Four seams in a robot's wrist are covered by a rubber band. At three of them the housing next to the band turns, at up to 180°/s, and the rubber would drag on it. Design what goes between. The fourth seam stands still but has the same gap.

Take the housing's end face as datum; it is flat from Ø82 to Ø91. A Ø80.96 spigot stands in the middle and ends 0.2 mm short of that face. Round it is a metal collar, Ø88 outside, which ends 1.0 mm short. The band lies on the collar, Ø91 outside. It is 9.5 mm long before it is squeezed and backs on a shoulder 9.5 mm from the face, so its free edge just reaches the face. These metal lengths can stray by 0.35 mm in all.

No grease is allowed outside, and splashes must stay out. 24,000 a year.

At Ø91 and 180°/s the rubbing speed is only 0.14 m/s, but it has to run dry. PTFE slides on painted or bare metal without grease, so a plain flat ring is enough.

Thickness settles everything else. At 0.5 mm the ring pushes the band's edge back by 0.5 mm, and that squeeze keeps it against the housing. If the lengths stray by 0.35 mm and widen the gap, 0.15 mm of squeeze is left. The ring also leaves 0.5 mm to the metal collar. Lengths that stray by 0.35 mm can't close that gap, so the ring is never pinched between two metal faces.

The bore is Ø81.4, with 0.2 mm of play round the spigot, which centres it. The outside is Ø91, flush with the band. Rings are turned and parted from tube, one after another, with no tool to pay for.

The part in build123d (millimetres):

```python
"""Slide ring."""

import math
from types import SimpleNamespace
from build123d import *

SMALL_SEAM = SimpleNamespace(name="Small", r=45.5, width=9.5, rubber=1.5, collar=8.5, spigot=40.5, bore=37.5, screws=8, screw_z=4.5,
                             head_r=43.85, thread=6.5)
SLIDE_RING = 0.5


def corners(points):
    """A closed (r, z) outline; a third number chamfers that corner."""
    out = []
    for before, (r, z, *size), after in zip([points[-1], *points], points, [*points[1:], points[0]]):
        if not size:
            out.append((r, z))
            continue
        for other in (before, after):
            share = size[0] / math.dist((r, z), other[:2])
            out.append((r + (other[0] - r) * share, z + (other[1] - z) * share))
    return out


def section(points, plane=Plane.XZ, blends=()):
    """The face of an (r, z) outline, to be revolved; blends: (r, z, radius) of the corners that are rounded."""
    face = Face(Wire.make_polygon(corners(points)))
    for r, z, radius in blends:
        face = face.fillet_2d(radius, [face.vertices().sort_by_distance((r, z, 0))[0]])
    return plane * face


def band(inner, outer, z0, z1):
    return [(inner, z0), (outer, z0), (outer, z1), (inner, z1)]


def slide_ring_profile():
    return band(SMALL_SEAM.spigot + 0.2, SMALL_SEAM.r, 0, SLIDE_RING)


points = slide_ring_profile()

with BuildPart() as piece:
    revolve(section(points), Axis.Z)

result = piece.part
```
